Operators run a bed tester from this panel, which lies on the sloping top of a console. Positions are from the slope's centreline and up the slope from its front edge.

- The slope is 315 mm wide and 320 mm long. Its opening is 272 × 246 mm, centred 152 mm up.
- Ten M4 threads surround the opening: at 0, ±60 and ±120 mm across, in rows 21 and 283 mm up.
- Touch screen: 182 × 142 mm bezel, 160 × 120 mm cut-out, four M3 studs on 170 × 130 mm.
- Four push buttons and one emergency stop for 22.3 mm holes, with collars about 30 mm wide and contact blocks 30 × 40 mm behind.
- Mains switch: a spindle up to 8 mm thick and four M4 threads on a 36 mm square.
- The panel has its own earth lead, which ends in an M4 ring terminal.
- The stop must not be confused with other controls.
- Everything comes out with the panel for service. 20 a year.

The panel carries every control, so it lifts out as one unit after ten screws. It is a flat 2 mm DC01 plate of 290 × 276 mm, laser-cut with all its holes, and overlaps the opening by 9 mm at the sides and 15 mm at front and rear.

The screen takes the middle, centred 168 mm up the slope. The four buttons sit in a row below it, 64 mm up and 40 mm apart. That leaves about 10 mm between collars and between the 30 mm contact blocks, and a hand on the buttons doesn't cover the screen.

The mains switch is at the left end of the same row, with a 10 mm hole for its spindle and four 4.5 mm screw holes. The emergency stop stands alone in the upper left corner, 115 mm off centre and 250 mm up, with the screen between it and the push buttons. Its collar clears the screen's bezel by 13 mm.

The earth lead goes on an M4 × 10 stud on the panel's back, 115 mm right of centre and 200 mm up. The stud is a separate piece, not in the program below; it is welded on before painting, and the metal round it stays bare.

The part in CadQuery (millimetres):

```python
"""Fascia."""

import cadquery as cq

SHEET = 2
FASCIA_W = 290
FASCIA_FROM = 14
FASCIA_TO = 290
FASCIA_RIM = 7
FASCIA_PITCH = 60
SCREEN_S = 168
SCREEN_HOLE = (160, 120)
SCREEN_STUDS = (170, 130)
BUTTON_S, BUTTON_X, ISOLATOR_X, ISOLATOR_BOLTS, STOP_AT, PANEL_HOLE = 64, (-17, 23, 63, 103), -88, 36, (-115, 250), 22.3
FASCIA_SCREWS = [(k * FASCIA_PITCH, s) for k in range(-2, 3) for s in (FASCIA_FROM + FASCIA_RIM, FASCIA_TO - FASCIA_RIM)]
BOTH = (-1, 1)
CLEARANCE = {3: 3.4, 4: 4.5, 5: 5.5, 6: 6.6, 8: 9, 10: 11, 12: 13.5}


def grid(a, b, x=0, y=0):
    return [(x + i * a / 2, y + j * b / 2) for i in BOTH for j in BOTH]


screen = (
    cq.Workplane("XY")
    .center(0, SCREEN_S)
    .rect(*SCREEN_HOLE)
    .extrude(SHEET)
    .edges("|Z")
    .fillet(1)
)

fascia = (
    cq.Workplane("XY")
    .center(0, (FASCIA_FROM + FASCIA_TO) / 2)
    .rect(FASCIA_W, FASCIA_TO - FASCIA_FROM)
    .extrude(SHEET)
    .edges("|Z")
    .fillet(4)
    .cut(screen)
    .faces(">Z")
    .workplane(origin=(0, 0, SHEET))
    .pushPoints([(x, BUTTON_S) for x in BUTTON_X] + [STOP_AT])
    .hole(PANEL_HOLE)
    .pushPoints([(ISOLATOR_X, BUTTON_S)])
    .hole(10)
    .pushPoints(FASCIA_SCREWS + grid(ISOLATOR_BOLTS, ISOLATOR_BOLTS, ISOLATOR_X, BUTTON_S))
    .hole(CLEARANCE[4])
    .pushPoints(grid(*SCREEN_STUDS, 0, SCREEN_S))
    .hole(CLEARANCE[3])
)

result = fascia
```
